A robot's upper arm is two servos and a bearing housing held between a pair of these parts, 33.5 mm apart. Datum: the shoulder roll axis, which runs along x, at the middle of the roll servo; x forward, y up.
- Roll servo: M2.5 threads at x ±12, y −8 and −40.
- Twist servo: M2.5 threads at x −8 and −40, y −76 and −100.
- Bearing housing: M3 threads at x −28 and −39, y −115.8. Ahead of x −19 it is wider than the gap and begins at y −110. Outside the plates its two fences, 37.7 mm apart, rise to y −107.
- A fork swings round the roll axis: within 25 mm above or below it, stay within x ±24.
- The elbow turns past at y −122.6.
- Load: a landing of 604 N along the arm at x 0, 26.6 mm to one side of the pair's middle.
- The arm must stay light. Eight a year, all alike.

All the holes lie in one plane, so a flat plate does it: 2 mm 5052, laser cut in one go with no drilling afterwards, then anodised.

The landing doesn't load the pair evenly. The nearer plate takes half of 604 N plus 604 × 26.6 / 35.5 = 453 N, together about 755 N. At its narrowest, beside the upper lightening window, some 28 mm of width remain, 21 behind it and 6.7 ahead. The load runs along x 0, nearer the front strip, which takes 755 × 19.0 / 35.7 = 402 N on 13.5 mm². That is about 30 MPa, where 5052-H32 yields at some 190, so two triangular windows and a third over the twist servo can stay.

Round the roll axis the plate keeps within x ±21, clear of the fork. Lower down it widens backward to cover the twist servo's long body. At the bottom its front part stops at y −109.5, above the housing and 0.1 mm inside its fences, while a tab behind runs down to −121 for the two M3 screws and clears the elbow by 1.6 mm. No hole is countersunk, so the same plate fits either side and either arm.

The part in FreeCAD (millimetres):

```python
"""Arm plate. Ties the roll servo to the twist servo and the twist housing: x forward, y up from the shoulder."""

import FreeCAD as App
import Part
from FreeCAD import Vector

CLEAR = {2.5: 2.9, 3: 3.4, 4: 4.5}
SERVO_T = 44
SERVO_ROWS, SERVO_PITCH = (8, 40), 24
SHEET = 2
TWIST_DROP = 88
HOUSING_T = 11.6
HOUSING_ROWS = (28, 39)


def outline(points, radius=0):
    """A flat polygon, one sheet thick, with rounded corners if a radius is given."""
    wire = Part.makePolygon([Vector(x, y, 0) for x, y in points + points[:1]])
    solid = Part.Face(wire).extrude(Vector(0, 0, SHEET))
    corners = [e for e in solid.Edges if e.BoundBox.ZLength > SHEET / 2]
    return solid.makeFillet(radius, corners) if radius else solid


case = -TWIST_DROP - SERVO_T / 2
low, tail = case + 0.5, case - HOUSING_T + 0.6
plate = outline([(-12, 13), (-2, 13), (5, 24), (13, 22), (21, 2), (21, -46), (14, -72), (14, low), (-22, low), (-22, tail), (-46, tail), (-46, -72), (-21, -38), (-21, 2)], 3)

x, y = -sum(SERVO_ROWS) / 2, -TWIST_DROP
cuts = [
    outline([(-10, -48), (14, -48), (6, -69)], 1.5),
    outline([(-16, -50), (0, -70), (-31, -70)], 1.5),
    outline([(x - 11, y - 8), (x + 11, y - 8), (x + 11, y + 8), (x - 11, y + 8)], 2),
]
for s in (-1, 1):
    for row in SERVO_ROWS:
        cuts.append(Part.makeCylinder(CLEAR[2.5] / 2, SHEET, Vector(s * SERVO_PITCH / 2, -row, 0)))
        cuts.append(Part.makeCylinder(CLEAR[2.5] / 2, SHEET, Vector(-row, s * SERVO_PITCH / 2 - TWIST_DROP, 0)))
for row in HOUSING_ROWS:
    cuts.append(Part.makeCylinder(CLEAR[3] / 2, SHEET, Vector(-row, case - HOUSING_T / 2, 0)))

result = plate.cut(cuts)
Part.show(result)
```
